Solvent sometimes gets sucked down a spin coater's vacuum line. Design the cup that collects it. It is also the vacuum reserve if the air fails, so it must hold at least 50 ml.

Its fixed head has its underside at z 0. A spigot hangs from it: 36.8 across down to z -6, with an O-ring of 2 mm cord in a groove 33.8 across, then an M36 × 1.5 thread down to z -16. A nozzle, 12 across, ends at z -20.

The user unscrews the cup by hand, lowers it by 21 to clear the nozzle and draws it out forward, through an opening 84 wide that spans z 21 to -107. Inside there is -80 kPa, with acetone, PGMEA or resist. Yearly need: 150.

The way out limits the length. Lowered by 21, the cup must stay above -107, so it may be 86 long at most; I take 84. With a bore of 34.4 and a floor 3 thick it holds 60 ml below the spigot.

It is turned from polypropylene bar, which resists the solvents and needs no mould. The outside is 44, a good size for the fingers. The vacuum asks little: on the flat floor 0.75 × 0.08 × (17.2 / 3)² = 2 MPa.

The mouth is bored to 37 for 7 of depth. There the O-ring is squeezed from 2 to 1.6, or 20%. A lead-in widens the rim to 38, just over the 37.8 that the ring measures in its groove, so the ring isn't cut. The M36 thread follows, from 7 to 18.5 deep, longer than the spigot's, so the rim meets the head before the thread runs out.

The part in OpenSCAD (millimetres):

```openscad
// Trap bowl.

$fn = 96;

TRAP_BOWL_D = 44;
TRAP_BOWL_L = 84;
TRAP_FLOOR = 3;
TRAP_THREAD = 36;
TRAP_BORE = 34.4;
TRAP_SPIGOT_L = 16;
TRAP_MOUTH = 37;
TRAP_LAND = 6;
THREAD_RELIEF = 2.5;

out = TRAP_BOWL_D / 2;
mouth = TRAP_MOUTH / 2;
crest = TRAP_THREAD / 2;
bore = TRAP_BORE / 2;
floor_z = TRAP_FLOOR - TRAP_BOWL_L;
step = -TRAP_LAND - 1;
foot = -TRAP_SPIGOT_L - THREAD_RELIEF;

// The outline of a turned piece, as (radius, z).
module half_section() {
    polygon([
        [0, -TRAP_BOWL_L],
        [out - 1, -TRAP_BOWL_L],
        [out, 1 - TRAP_BOWL_L],
        [out, 0],
        [mouth + 0.5, 0],
        [mouth, -1.2],
        [mouth, step],
        [crest, step],
        [crest, foot],
        [bore, foot],
        [bore, floor_z],
        [0, floor_z]
    ]);
}

rotate_extrude() half_section();
```
